- Guide wheel for the flat belt that turns armatures in a bench gauge; three work in each machine.
- Datum: the belt's middle plane and the wheel's axis.
- Belt: elastic polyurethane, 8 mm wide, 1 mm thick, 12 N tension. It runs on a 20 mm diameter. The armature lies half a degree askew to it and pushes it sideways all the time.
- Bearings: two of type 695, 5 x 13 x 4 mm, with a spacer ring between their outer rings, 5 mm long, 11 mm inside and 12.8 mm outside.
- Axle: fixed, 5 mm diameter. Its shoulder, 7 mm across, is 6 mm from the datum on one side; a clip sits 7 mm from it on the other. A 12 mm wide foot begins 2 mm behind the shoulder.
- Load: up to 24 N where the belt doubles back.
- Speed: up to 175 rpm.
- Copper dust; no relubrication.
- 180 a year.

The skewed armature keeps pushing the belt aside, so the wheel has to steer it back. The track is crowned with a 50 mm radius, which makes it 0.3 mm higher in the middle than at its edges.

- The track is 11 mm wide, 1.5 mm more than the belt on each side. Flanges 2 mm high, flared outward, keep the belt on while it is being fitted; in running the crown guides it.
- Both bearings sit in one bore, cut from one side in one setting, so they line up. It is 12.99 mm, a light press on the 13 mm rings.
- A lip 1 mm thick stops the first bearing. Its 11 mm opening clears the axle's shoulder, and the wheel stays 1 mm off the axle's foot.
- The spacer stops the second bearing and keeps the bearings' middles 9 mm apart with the belt between them, so the belt can't tip the wheel.

24 N is little, so 6061-T6 is ample. The wheel is turned from bar and anodised black.

The part in OpenSCAD (millimetres):

```openscad
// Idler.

$fn = 96;

PRESS = 0.01;
IDLER_D = 20;
IDLER_W = 14;
IDLER_BEARING = [5, 13, 4, 7.6];  // bore, outer diameter, width, inner ring
IDLER_LIP = 1;
IDLER_LIP_D = 11;
TRACK_W = 11;
CROWN_R = 50;
FLANGE_FLARE = 0.5;
TRACK_CORNER = 0.5;
CROWN = CROWN_R - sqrt(pow(CROWN_R, 2) - pow(TRACK_W / 2, 2));  // 0.3, as ISO 22
IDLER_BEARING_Z = [IDLER_LIP - IDLER_W / 2, IDLER_W / 2 - IDLER_BEARING[2]];
FLANGE_H = 2;
CROWN_STEPS = 24;
eps = 0.01;

// The crown centres the belt; the flared flanges only keep it on while it is fitted.
module wheel_section(diameter) {
    radius = diameter / 2;
    half = IDLER_W / 2;
    track = TRACK_W / 2;
    side = [
        [radius - CROWN, track],
        [radius + FLANGE_H, track + FLANGE_FLARE],
        [radius + FLANGE_H, half],
        [0, half]
    ];
    sweep = asin(track / CROWN_R);
    crown = [
        for (i = [1 : CROWN_STEPS - 1])
            let (a = sweep * (2 * i / CROWN_STEPS - 1))
            [radius - CROWN_R + CROWN_R * cos(a), CROWN_R * sin(a)]
    ];

    // Rounds only the inner corners, between the track and its flanges
    offset(r = -TRACK_CORNER)
        offset(delta = TRACK_CORNER)
            polygon(concat(
                side,
                [for (i = [3 : -1 : 0]) [side[i][0], -side[i][1]]],
                crown
            ));
}

// Both bearings are pressed into one bore with retaining compound, down to its lip.
module idler() {
    seat = (IDLER_BEARING[1] - PRESS) / 2;
    half = IDLER_W / 2;
    lip = IDLER_LIP_D / 2;

    rotate_extrude()
        difference() {
            wheel_section(IDLER_D);
            polygon([
                [-1, half + eps],
                [seat + 0.3, half + eps],
                [seat + 0.3, half],
                [seat, half - 0.5],
                [seat, IDLER_BEARING_Z[0]],
                [lip, IDLER_BEARING_Z[0]],
                [lip, -half - eps],
                [-1, -half - eps]
            ]);
        }
}

idler();
```
